This plate closes the top of a quadcopter's hub and carries the battery. Datum: hub centre, x right, y rearward.

- Four arm roots stand below on the diagonals. Each has two M4 threads at radius 103 mm, 17 mm either side of the diagonal. At full thrust all four push inward with 331 N in the plate's plane.
- The battery's pilot, 101.2 mm square with 4.6 mm corners, drops in at the centre.
- A connector comes up from below at (−73.8, 34.2), its length turned +45° from x. Its nose is 28 × 7 mm with 2 mm corners, and there are M2.5 threads 19.5 mm either side.
- Two battery clamps, 24 mm wide and reaching x = ±141, have M4 threads at x = ±117 and ±129. They must slide 6.5 mm outward, and each pulls up with 100 N.
- The hub wall below has twelve corners, at (±112, ±30), (±96.9, ±55.9) and (±55.9, ±96.9). A bracket lies against its front, y = −96.9.

Outdoor use; 30 a year.

Everything that this plate meets lies in one plane, so a flat laser-cut blank does the job without bends. I take 6061-T6, 2 mm thick, anodised.

The outline follows the hub wall, which keeps it flush behind the front bracket. Two wings, 32 mm wide, run out to x = ±141 under the clamps. The central opening is 102 mm square, 0.4 mm clear of the pilot on each side.

That opening leaves a frame. With all arms at full thrust, each side of it takes 331 / √2 = 234 N. Straight across a side, the least metal is 44.5 mm, beside the connector's window, so the mean stress there is 234 / (44.5 × 2) = 2.6 MPa.

The clamp screws run in slots 4.5 mm wide, from x = 117 to 135.5 between end centres. That covers both screws and the full 6.5 mm of travel. The connector's window has 0.2 mm of play all round, and its two screws have 2.9 mm holes.

CAD program (CadQuery, mm):

```python
"""Upper deck."""

import math
import cadquery as cq

ARM_ANGLES = (-45, 45, 135, 225)  # front right, rear right, rear left, front left
HUB_H = 58
DECK_T = 2
CLEAR = {2: 2.4, 2.2: 2.5, 2.5: 2.9, 2.9: 3.3, 3: 3.4, 4: 4.5}
COLLAR_R = 98
COLLAR_T = 10
COLLAR_SCREWS = [(COLLAR_R + COLLAR_T / 2, -17), (COLLAR_R + COLLAR_T / 2, 17)]
DECK_SIDE = 112
DECK_SIDE_HALF = 30
DECK_OPENING = 102
DECK_FRONT = (COLLAR_R + COLLAR_T + HUB_H / 2) / math.sqrt(2)
DECK_CORNER = (COLLAR_R + COLLAR_T - HUB_H / 2) / math.sqrt(2)
WING_END, WING_HALF, CLAMP_XS, CLAMP_TRAVEL = 141, 16, (117, 129), 6.5
DOCK_AT = (-28, 76.3)
DOCK_NOSE = (28, 7, 9)
DOCK_SCREWS = [(-19.5, 0), (19.5, 0)]


def polar(r, angle):
    return r * math.cos(math.radians(angle)), r * math.sin(math.radians(angle))


def turn(points, angle):
    c, s = polar(1, angle)
    return [(x * c - y * s, x * s + y * c) for x, y in points]


def on_diagonals(points):
    return [p for angle in ARM_ANGLES for p in turn(points, angle)]


def four_sides(quarter):
    """A closed outline from its first quarter, mirrored about x and y."""
    upper = quarter + [(-x, y) for x, y in quarter[::-1]]
    return upper + [(x, -y) for x, y in upper[::-1]]


def plate(w, h, on="XY"):
    return cq.Workplane(on).box(w, h, DECK_T, centered=(True, True, False))


DECK_QUARTER = [(DECK_SIDE, DECK_SIDE_HALF), (DECK_FRONT, DECK_CORNER), (DECK_CORNER, DECK_FRONT)]
DOCK = cq.Plane(origin=(*turn([DOCK_AT], 45)[0], 0), xDir=(1, 1, 0), normal=(0, 0, 1))

WING_ROOTS = cq.selectors.BoxSelector(
    (-DECK_SIDE - 1, -WING_HALF - 1, -1), (DECK_SIDE + 1, WING_HALF + 1, DECK_T + 1)
)

deck = (
    cq.Workplane("XY")
    .polyline(four_sides(DECK_QUARTER))
    .close()
    .extrude(DECK_T)
    .union(plate(2 * WING_END, 2 * WING_HALF))
)
deck = deck.edges("|Z").edges(WING_ROOTS).fillet(3)
deck = deck.edges("|Z").edges("<X or >X").fillet(4)

deck = deck.cut(plate(DECK_OPENING, DECK_OPENING).edges("|Z").fillet(5))
deck = deck.cut(
    cq.Workplane("XY").pushPoints(on_diagonals(COLLAR_SCREWS)).circle(CLEAR[4] / 2).extrude(DECK_T)
)

# With its screws slackened, each clamp slides outward off the battery.
clamp_x = (sum(CLAMP_XS) + CLAMP_TRAVEL) / 2
deck = deck.cut(
    cq.Workplane("XY")
    .pushPoints([(clamp_x, 0), (-clamp_x, 0)])
    .slot2D(CLAMP_XS[1] - CLAMP_XS[0] + CLAMP_TRAVEL + CLEAR[4], CLEAR[4])
    .extrude(DECK_T)
)

deck = deck.cut(plate(DOCK_NOSE[0] + 2 * 0.2, DOCK_NOSE[1] + 2 * 0.2, DOCK).edges("|Z").fillet(2 + 0.2))
deck = deck.cut(cq.Workplane(DOCK).pushPoints(DOCK_SCREWS).circle(CLEAR[2.5] / 2).extrude(DECK_T))

result = deck
```
